This plate closes the grease-filled gear room in a robot's elbow and carries the three wrist motors. Origin: the forearm's axis, in the housing's joint face; y to the left, z up.

Motor axes (y, z): (169.7, 20.8), (77.4, 54.2), (78.4, −30.1). Each motor weighs 3.6 kg and has an 80 mm square flange 8 mm thick with its corners cut to Ø104, a pilot Ø70 × 3 and four M6 holes on a 90 mm circle. An O-ring 66 × 2 seals under the pilot. Pinions up to Ø60 must come out with their motors.

On the origin, a shaft ends in a 12 × 28 × 8 ball bearing, flush with the joint face and loaded with up to 600 N.

The room is open over y −61 to 211 and z −63 to 98, with a joint land about 16 mm wide round it. Outside, the plate holds two 22 × 50 mm cable clamps at (−100, 8) and (170, −82), and Ø11.1 guard posts at (168, −48), (152, 80) and (37, 10). At the elbow's end stop a Ø40 polyurethane buffer strikes its outer face at (−56, −58), with 28 kN at the drive's peak torque. We build 400 a year.

The motor positions are gear centres, measured from the bearing's axis, and two dowels tie the plate to the housing. So the bearing's seat and the dowel holes are machined in one clamping; the plate is then turned over onto pins in those holes, and all three pilots are milled in one clamping. The blank is plasma-cut from 15.88 mm 6061 plate and drilled in a jig.

Each pilot seat is Ø70 and 4.5 mm deep. The motor's pilot fills 3 mm, which leaves 1.5 mm for the 2 mm O-ring: a squeeze of 25%. Inside it a Ø64 hole goes right through, so the Ø60 pinion passes with 2 mm all round and a motor can be changed with the plate in place.

The bearing's seat, Ø28.01 × 8.5, comes from the other side, with a 1 mm relief behind it. That leaves 6.4 mm of plate to close the room. The motor screws get 12 mm of thread. Their holes and those of two guard posts open into the room outside the O-rings, so screws and posts go in with thread locker, which seals them. Liquid gasket seals the land.

Nine M6 screws follow the land. The plate runs on past it to y = −116 and z = −110 to carry the two cable clamps. A grease nipple and a drain have their own threads. The stop buffer strikes over the land, where the housing backs the plate under about half of its face; the rest overhangs the land by up to 13 mm. The 28 kN press with 22 MPa, which bends the overhang at 3 × 22 × 13² / 15.88² = 44 MPa; 6061-T6 yields at 240 MPa.

At the brief's (37, 10), the third guard post would clear the flange corner of the motor at (78.4, −30.1) by only 0.1 mm, less than a jig-drilled thread scatters. So its hole lies at (36, 12), which leaves 1.6 mm to the nearer of the two motors beside it. The guard's designer is asked to move the guard's hole with it, 1 mm to the right and 2 mm up.

The part in build123d (millimetres):

```python
"""Motor plate.

Drawn from the elbow's axis, x forward, y to the left, z up: the joint face lies at x = 115 and the forearm's axis at z = 210.
"""

import math
from typing import NamedTuple
from build123d import *

X, Y, Z = Vector(1, 0, 0), Vector(0, 1, 0), Vector(0, 0, 1)
CUT = Mode.SUBTRACT
PITCH = {3: 0.5, 4: 0.7, 5: 0.8, 6: 1, 8: 1.25, 10: 1.5, 12: 1.75, 16: 2, 20: 2.5}
CLEARANCE = {3: 3.4, 4: 4.5, 5: 5.5, 6: 6.6, 8: 9, 10: 11, 12: 13.5, 16: 18}
COUNTERBORE = {4: 8, 5: 10, 6: 11, 8: 15, 10: 18, 12: 20, 16: 25}
COUNTERSINK = {6: 13.44, 10: 22.4}  # ISO 10642
SNUG = 0.01


def polar(radius, degrees, about=(0, 0)):
    return about[0] + radius * math.cos(math.radians(degrees)), about[1] + radius * math.sin(math.radians(degrees))


def ring(count, circle, start=0):
    return [polar(circle / 2, start + 360 * k / count) for k in range(count)]


def facing(way, x=0, y=0, z=0, turn=0):
    """The plane through x, y, z that looks that way, turned about its normal."""
    first = Y if way.X else X
    return Plane((x, y, z), first.rotate(Axis((0, 0, 0), way), turn), way)


class Bore(NamedTuple):
    """A hole from its mouth: "drill" (through), "flat" (flat-bottomed), "tap" or "ream"."""
    kind: str
    at: Vector
    along: Vector
    d: float
    depth: float
    countersink: float = 0
    fine: float = 0  # the pitch, if not coarse

    @property
    def core(self):
        """Diameter and depth of the drill that goes first."""
        if self.kind == "tap":
            pitch = self.fine or PITCH[self.d]
            return round(self.d - pitch, 1), self.depth + 2 * pitch
        return round(self.d - 0.14, 1) if self.kind == "ream" else self.d, self.depth


def bores(kind, face, points, d, depth, countersink=0):
    return [Bore(kind, face.from_local_coords(p), -face.z_dir, d, depth, countersink) for p in points]


class Bolts(NamedTuple):
    """Socket screws and dowels across a joint face that looks toward the heads."""
    face: Plane
    points: list
    d: int
    length: int
    grip: float
    sink: float = 0  # counterbore or spot face above the head's seat
    dowels: tuple = ()
    pin: int = 6  # dowel diameter; it is two diameters long
    through: float = 0  # thickness of a wall that is tapped right through
    flush: bool = False  # countersunk heads
    reamed: tuple = (0.02, -0.02)  # the dowels' holes over their size, on the heads' side and on the threads' side

    def on(self, plane):
        return self._replace(face=Plane(plane.location * self.face.location))

    def clear(self):
        top, under = self.face.offset(self.grip + self.sink), self.face.offset(self.grip)
        sunk = bores("flat", top, self.points, COUNTERBORE[self.d], self.sink) if self.sink else []
        pins = [Bore("ream", self.face.from_local_coords(p), self.face.z_dir, self.pin + self.reamed[0], self.pin + 1) for p in self.dowels]
        return sunk + bores("drill", under, self.points, CLEARANCE[self.d], self.grip, COUNTERSINK[self.d] if self.flush else 0) + pins

    def tapped(self):
        depth = (self.through or self.length - self.grip) + 2 * PITCH[self.d]
        return bores("tap", self.face, self.points, self.d, depth) + bores("ream", self.face, self.dowels, self.pin + self.reamed[1], self.pin + 1)

    def seats(self):
        return [self.face.location * Pos(*p, self.grip) for p in self.points]

    def pins(self):
        return [self.face.location * Pos(*p, -self.pin) for p in self.dowels]


class Seat(NamedTuple):
    """What a cutter clears above a floor: a diameter, or an outline. A spigot may stay in its middle; lead is the chamfer at its mouth, or on that spigot."""
    name: str
    floor: Plane
    shape: object
    height: float
    lead: float = 0
    spigot: float = 0


class Motor(NamedTuple):
    """AC servo with brake and absolute encoder. The flange lies on z = 0, the shaft points to -z and the sockets to +x."""
    name: str
    side: int
    corners: int
    flange: int
    pilot: float
    circle: int
    screw: tuple
    body: int
    shaft: int
    reach: int
    key: tuple  # width, height above the shaft
    end_screw: int
    stator: int
    brake: int
    length: int
    cap: int
    sockets: tuple  # where the power and the encoder socket lie: out from the axis, along it
    plug: int  # the power socket's thread
    kg: float

    @property
    def bolts(self):
        return Bolts(Plane.XY, ring(4, self.circle, 45), *self.screw, self.flange)

    @property
    def key_relief(self):
        """Across the recess in which the keyway of its pinion ends."""
        return math.ceil(2 * math.hypot(self.shaft + 2 * self.key[1] + 0.8, self.key[0])) / 2


SHOULDER_X, SHOULDER_Z = 150, 540
ELBOW_RISE = 210
SMALL = Motor("AC servo motor 400 V 1 kW at 3000 rpm, 3.2 N m and 2.8 A, 69 V per 1000 rpm, to 5000 rpm, with 24 V brake, absolute encoder and oil seal",
              80, 104, 8, 70, 90, (6, 20), 76, 16, 40, (5, 2), 5, 100, 135, 160, 66, ((48, 22), (48, 52)), 17, 3.6)
BALL_BEARING = 12, 28, 8
SHELF = facing(Z, z=36.7)
EAR_R = 154
EAR_NIPPLE = Plane(Pos(SHOULDER_X, 133, SHOULDER_Z) * Rot(0, 18, 0) * Pos(0, 0, EAR_R))  # on the shoulder, not on this plate
J1_MODULE = 2.5
CENTRE_TEETH = 60
IDLER_TEETH = 56
IDLER_AT = polar(J1_MODULE * (CENTRE_TEETH + IDLER_TEETH) / 2, IDLER_WAY := 150)
COVER_SEAT = 323
COVER_T = 16
BOX_BACK = 115
BOX_OUTLINE = [(-77, 162, 30), (-44, 131, 30), (135, 131, 30), (227, 178, 30), (227, 278, 30), (135, 324, 30), (30, 324, 30), (-77, 258, 30)]
PLATE_T = 15.88
PLATE_BACK = BOX_BACK - PLATE_T
PLATE_OUTLINE = [(-116, 131, 10), (135, 131, 10), (156, 100, 10), (190, 100, 10), *BOX_OUTLINE[3:], (-116, 250, 10)]
PLATE_BOLTS = Bolts(facing(-X, BOX_BACK), [(y, -z) for y, z in [(-69, 178), (-50, 265), (-20, 139), (30, 139), (130, 139), (219, 199), (219, 257), (124, 316), (42, 316)]], 6, 30, PLATE_T, 0, ((5, -139), (219, -228)), through=16)
POSTS, POST_LENGTH = [(168, 162), (152, 290), (36, 222)], 168  # the last stands between two motors' flange corners, 1.6 from the nearer
GUARD = facing(-X, PLATE_BACK - POST_LENGTH)
GUARD_T = 3.04
GUARD_BOLTS = Bolts(GUARD, [(y, -z) for y, z in POSTS], 6, 12, GUARD_T)
MODULE, J4_IDLER_TEETH = 1.5, 54
PINION_TEETH, WHEEL_TEETH = {"J4": 24, "J5": 36, "J6": 38}, {"J4": 96, "J5": 90, "J6": 74}
MOTOR_WAYS = {"J4": 7, "J5": 35, "J6": -21}
MOTOR_AT = {j: polar(MODULE * ((PINION_TEETH[j] + WHEEL_TEETH[j]) / 2 + J4_IDLER_TEETH * (j == "J4")), way, (0, ELBOW_RISE)) for j, way in MOTOR_WAYS.items()}
WRIST_MOTORS = {j: facing(-X, PLATE_BACK, *MOTOR_AT[j], turn=turn) for j, turn in (("J4", 0), ("J5", 180), ("J6", 180))}
PILOT_DEPTH = 4.5
PINION_WAY_D = 64
DRUM_END = -108
DRUM_CAP_AT = facing(-Y, y=DRUM_END)
SPACER_T, HEAD_T = 16, 9.53
HEAD_Z = -SPACER_T - HEAD_T
CHEEK_H = 50.8
DECK_Z = HEAD_Z - CHEEK_H - HEAD_T
CLAMP_BLOCK = 22, 50, 36
CLAMP_BOLTS = Bolts(Plane.XY, [(0, -18), (0, 18)], 6, 45, CLAMP_BLOCK[2])
SHELF_CLAMP_X, TURRET_PAD_Z, ARM_PAD_Y, ARM_PAD_Z, FORE_CLAMP_X, FORE_CLAMP_Y = -130, 342, -124, (330, 560), 520, -64
CLAMPS = {
    "Shelf": [("base", facing(Z, SHELF_CLAMP_X, y, SHELF.origin.Z)) for y in (52, 0)],
    "Arm": [("turret", facing(Z, -36, 182, TURRET_PAD_Z, turn=90)), ("turret", facing(Z, -40, -168, TURRET_PAD_Z, turn=-90)),
            *[("lower arm", facing(-Y, -26, ARM_PAD_Y, z, turn=90)) for z in ARM_PAD_Z], ("elbow", facing(-X, PLATE_BACK, -100, 218))],
    "Supply": [("base", facing(Z, SHELF_CLAMP_X, -52, SHELF.origin.Z))],
    "Tool": [("turret", facing(Z, 12, -168, TURRET_PAD_Z, turn=-90)),
             *[("lower arm", facing(-Y, 26, ARM_PAD_Y, z, turn=90)) for z in ARM_PAD_Z], ("elbow", facing(-Y, 170, -114, ELBOW_RISE)),
             ("forearm", facing(-Y, FORE_CLAMP_X, FORE_CLAMP_Y)), ("hand", facing(Z, -68, 88, -SPACER_T, turn=34))],
    "Elbow": [("elbow", facing(-X, PLATE_BACK, 170, 128))], "Hose": [("hand", facing(-Z, -6, 132, DECK_Z, turn=90))]}
NIPPLES = [("turret", facing(Z, *polar(40, 60, IDLER_AT), COVER_SEAT + COVER_T)), ("turret", EAR_NIPPLE),
           ("elbow", facing(-X, -128, 72, 0)), ("tilt", DRUM_CAP_AT.offset(20)), ("elbow", facing(-X, PLATE_BACK, 130, 292))]
GEAR_ROOM_DRAIN = facing(-X, PLATE_BACK, 134, 160)


def clamp_holes(link, kinds=CLAMPS, through=0):
    return [hole for kind in kinds for on, face in CLAMPS[kind] if on == link for hole in CLAMP_BOLTS._replace(through=through).on(face).tapped()]


TAIL_SEAT = BALL_BEARING[2] + 0.5
PLATE_SEATS = [*[Seat("motor pilot", face.offset(-PILOT_DEPTH), SMALL.pilot, PILOT_DEPTH, 0.5) for face in WRIST_MOTORS.values()],
               *[Seat("pinion way", face.offset(-PLATE_T), PINION_WAY_D, PLATE_T - PILOT_DEPTH) for face in WRIST_MOTORS.values()],
               Seat("spindle bearing", facing(X, BOX_BACK - TAIL_SEAT, 0, ELBOW_RISE), BALL_BEARING[1] + SNUG, TAIL_SEAT, 1), Seat("relief", facing(X, BOX_BACK - TAIL_SEAT - 1, 0, ELBOW_RISE), 23, 1)]
PLATE_HOLES = PLATE_BOLTS.clear() + bores("tap", facing(-X, PLATE_BACK), GUARD_BOLTS.points, 6, PLATE_T + 2) + clamp_holes("elbow", ["Arm", "Elbow"], PLATE_T)
PLATE_HOLES += [hole for face in WRIST_MOTORS.values() for hole in SMALL.bolts._replace(through=PLATE_T).on(face).tapped()]
PLATE_HOLES += bores("tap", NIPPLES[4][1], [(0, 0)], 6, PLATE_T + 2) + bores("tap", GEAR_ROOM_DRAIN, [(0, 0)], 8, PLATE_T + 2.5)


def sketch(shape):
    """A face on XY from a diameter, from corners (u, v) or (u, v, radius), or from a tuple of circles (u, v, radius) and their tangents.

    A circle with a negative radius lies outside the face.
    """
    with BuildSketch(mode=Mode.PRIVATE) as drawn:
        if isinstance(shape, (int, float)):
            Circle(shape / 2)
        elif isinstance(shape, tuple):
            pairs = list(zip(shape, shape[1:] + shape[:1]))
            sides = [math.degrees(math.atan2(b[1] - a[1], b[0] - a[0]) - math.acos((a[2] - b[2]) / math.dist(a[:2], b[:2]))) for a, b in pairs]
            with BuildLine():
                for (a, b), come, go in zip(pairs, sides[-1:] + sides, sides):
                    wrap = (go - come) % math.copysign(360, a[2])
                    ThreePointArc(*[polar(a[2], come + wrap * t, a) for t in (0, 0.5, 1)])
                    Line(polar(a[2], go, a), polar(b[2], go, b))
            make_face()
        else:
            add(Face(Wire.make_polygon([p[:2] for p in shape])))
            for u, v, radius in (p for p in shape if p[2:] and p[2]):
                fillet(drawn.vertices().sort_by_distance((u, v, 0))[0], radius)
    return drawn.face()


def slab(shape, plane, height, mode=Mode.ADD, at=((0, 0),)):
    face = sketch(shape)
    extrude([plane.location * Pos(*p) * face for p in at], height, dir=plane.z_dir, mode=mode)


def turn(profile, plane=Plane.XY, mode=Mode.ADD, arc=360):
    """Revolves corners (diameter, z) or (diameter, z, radius) about the plane's normal."""
    section = Plane(plane.origin, plane.x_dir, -plane.y_dir) * sketch([(d / 2, *rest) for d, *rest in profile])
    revolve(section, Axis(plane.origin, plane.z_dir), arc, mode=mode)


def machine(seats):
    for seat in seats:
        d, top, lead = seat.shape, seat.height, seat.lead
        if seat.spigot:
            turn([(seat.spigot, 0), (d, 0), (d, top), (seat.spigot - 2 * lead, top)] + [(seat.spigot, top - lead)] * bool(lead), seat.floor, CUT)
        elif lead:
            turn([(0, 0), (d, 0), (d, top - lead), (d + 2 * lead, top), (0, top)], seat.floor, CUT)
        else:
            slab(seat.shape, seat.floor, seat.height, CUT)


def drill(holes):
    """Threads have their drilled hole below them."""
    cutters = {}
    for hole in holes:
        mouth = Plane(hole.at - hole.along * 0.5, z_dir=hole.along)
        for d, depth in [(hole.d, hole.depth)] + [hole.core] * (hole.kind == "tap"):
            cutters.setdefault((d, round(hole.along.Z)), []).append(Solid.make_cylinder(d / 2, depth + 0.5, mouth))
        if hole.countersink:
            cutters.setdefault("countersinks", []).append(Solid.make_cone(hole.countersink / 2 + 0.5, 1, hole.countersink / 2 - 0.5, mouth))
    for same_size in cutters.values():
        add(same_size, mode=CUT, clean=False)


with BuildPart() as plate:
    slab(PLATE_OUTLINE, facing(X, PLATE_BACK), PLATE_T)
    machine(PLATE_SEATS)
    drill(PLATE_HOLES)

result = plate.part
```
